This tube is the pressure hull of a small untethered underwater vehicle; students watch the electronics through it, a camera looks down through its wall and radio must pass. A plug of 80 mm diameter closes each end, the two shoulders 250 mm apart. From its shoulder each plug reaches 14 mm in with a 74.2 mm spigot, which carries two 2.5 mm O-rings in grooves of 70.4 mm diameter, at 2 to 5.3 and 7.8 to 11.1 mm. Discs of 70 mm slide through the inside, and a frame clamp of 80.1 mm bore grips the outside. It sees 1 bar from outside at 10 m depth and up to 0.35 bar from inside, in pool and sea water; 100 are needed a year.

The tube has to be clear, let radio through and seal at both ends. Cast acrylic does this and machines cleanly. Stock of 80 x 72 mm matches the plugs, but its bore may run from 70.7 to 73.3 mm: wide enough for the discs, too uncertain for O-rings.

So each end is faced and bored to 74.4 mm for 15 mm. That leaves (74.4 - 70.4) / 2 = 2 mm for a 2.5 mm cord, a squeeze of 20 per cent. The mouth opens by 0.7 mm a side over the first 2 mm, which ends where the first groove begins, so the rings enter without being cut. A 5 mm ramp joins the seat to the raw bore.

The seat's wall is 2.8 mm, with a hoop stress of 0.1 x 80 / (2 x 2.8) = 1.4 MPa. With the widest raw bore, the tube collapses at about 0.58 MPa, against 0.1 MPa in use.

The model, in OpenSCAD:

```openscad
// Hull tube.

$fn = 180;

TUBE_OD = 80;  // cast tube, whose bore runs from 70.7 to 73.3
TUBE_ID = 72;
TUBE_LENGTH = 250;
// each end is bored true for the O-rings, with a lead-in
TUBE_SEAT = [74.4, 15];  // diameter, depth from the end
TUBE_LEAD = [0.7, 2];    // across, along
TUBE_RAMP = 5;

// Lead-in, seat and ramp into the raw bore, from the tube's end.
tube_mouth = [
    [TUBE_SEAT[0] / 2 + TUBE_LEAD[0], 0],
    [TUBE_SEAT[0] / 2, TUBE_LEAD[1]],
    [TUBE_SEAT[0] / 2, TUBE_SEAT[1]],
    [TUBE_ID / 2, TUBE_SEAT[1] + TUBE_RAMP]
];

far = [for (p = tube_mouth) [p[0], TUBE_LENGTH - p[1]]];

module tube() {
    rotate_extrude()
        polygon(concat(
            [[TUBE_OD / 2, 0], [TUBE_OD / 2, TUBE_LENGTH]],
            far,
            [for (i = [len(tube_mouth) - 1 : -1 : 0]) tube_mouth[i]]
        ));
}

tube();
```
